Two of these, 50 mm apart, form the fork in which a 10 kg camera tilts. Measure x from the pan axis and y from the tilt axis. Bearing blocks, 35 mm wide and reaching from y -78 to 48, stand between the pair at each side, from x 160 to 195; each takes M4 screws at x 169 and 186, y 0, and an M6 at x 179, y -65. A central block takes M5 screws at x ±27, y -127.5, and round distance pieces take M6 screws at x ±101, y -127.5. Between the arms, everything within 109 mm of the tilt axis and 120 mm of the pan axis must stay free for the moving camera. Each arm carries 75 N, shared by the pair. We need 240 a year, for indoor use, and they are in full view.

Joined across 50 mm blocks, two flat plates make a stiff fork without a casting or a weld. Each is laser-cut from 5 mm 6061-T6; the rims are then broken on the mill and the small holes drilled in a jig.

The U is 390 mm wide and 193 mm high, with limbs 35 mm wide to match the bearing blocks. Its opening is 320 mm wide, and the lower limb begins 110 mm under the tilt axis, just outside the camera's swing. Corners are rounded to 30 mm inside and 65 mm outside, so the limb keeps its width round the bend.

One plate carries 37.5 N at about 151 mm from the central screws, or 5.7 N·m. On a section of 5 × 35 mm, less the countersunk hole, that is about 6 MPa. The middle screws are countersunk to lie flush. The plates are anodised.

The model, in FreeCAD:

```python
"""Yoke plate. The pan axis is at x = 0 and the tilt axis at y = 1200, so take 1200 off y for the brief's heights; the outer face is at z = 5."""

import FreeCAD as App
import Part
from FreeCAD import Vector

BRACKET_SCREWS = (-16, -33)
TILT_Z, YOKE_W, YOKE_LIMB, YOKE_BOTTOM, YOKE_TOP, YOKE_BEND = 1200, 390, 35, 1055, 1248, 30
YOKE_T = 5
YOKE_SPACER_X = 101
CENTRE_SCREW_X = 27
TILT_GEAR_X = 153
ARM_SCREW = (-65, -26)
CLEAR = {3: 3.4, 4: 4.5, 5: 5.5, 6: 6.6, 8: 9, 10: 11}
SUNK_HEAD = 2.24
YOKE_MIDDLE = YOKE_BOTTOM + YOKE_LIMB / 2
YOKE_HUB_HOLES = [Vector(i * (TILT_GEAR_X - z), TILT_Z, YOKE_T) for i in (-1, 1) for z in BRACKET_SCREWS]
YOKE_BIG_HOLES = [Vector(i * x, y, YOKE_T) for i in (-1, 1) for x, y in ((TILT_GEAR_X - ARM_SCREW[1], TILT_Z + ARM_SCREW[0]), (YOKE_SPACER_X, YOKE_MIDDLE))]
YOKE_CENTRE_HOLES = [Vector(i * CENTRE_SCREW_X, YOKE_MIDDLE, YOKE_T) for i in (-1, 1)]
DOWN = Vector(0, 0, -1)


def plain_hole(p, d, depth):
    return Part.makeCylinder(d / 2, depth, p, DOWN)


def sunk_hole(p, d, depth):
    sink = (SUNK_HEAD * d - CLEAR[d]) / 2
    head = Part.makeCone(SUNK_HEAD * d / 2, CLEAR[d] / 2, sink, p, DOWN)
    return head.fuse(plain_hole(p + DOWN * sink, CLEAR[d], depth - sink))


def round_bottomed(width, bottom, height, radius):
    """A plate centred on x = 0 with its two lower corners rounded."""
    box = Part.makeBox(width, height, YOKE_T, Vector(-width / 2, bottom, 0))
    corners = [e for e in box.Edges
               if abs(e.CenterOfMass.z - YOKE_T / 2) < 0.001 and abs(e.CenterOfMass.y - bottom) < 0.001]
    return box.makeFillet(radius, corners)


def make_yoke_plate():
    plate = round_bottomed(YOKE_W, YOKE_BOTTOM, YOKE_TOP - YOKE_BOTTOM, YOKE_BEND + YOKE_LIMB)
    plate = plate.cut(round_bottomed(YOKE_W - 2 * YOKE_LIMB, YOKE_BOTTOM + YOKE_LIMB, YOKE_W, YOKE_BEND))
    holes = [plain_hole(p, CLEAR[4], YOKE_T) for p in YOKE_HUB_HOLES]
    holes += [plain_hole(p, CLEAR[6], YOKE_T) for p in YOKE_BIG_HOLES]
    holes += [sunk_hole(p, 5, YOKE_T) for p in YOKE_CENTRE_HOLES]
    return plate.cut(holes).removeSplitter()


result = make_yoke_plate()
Part.show(result)
```
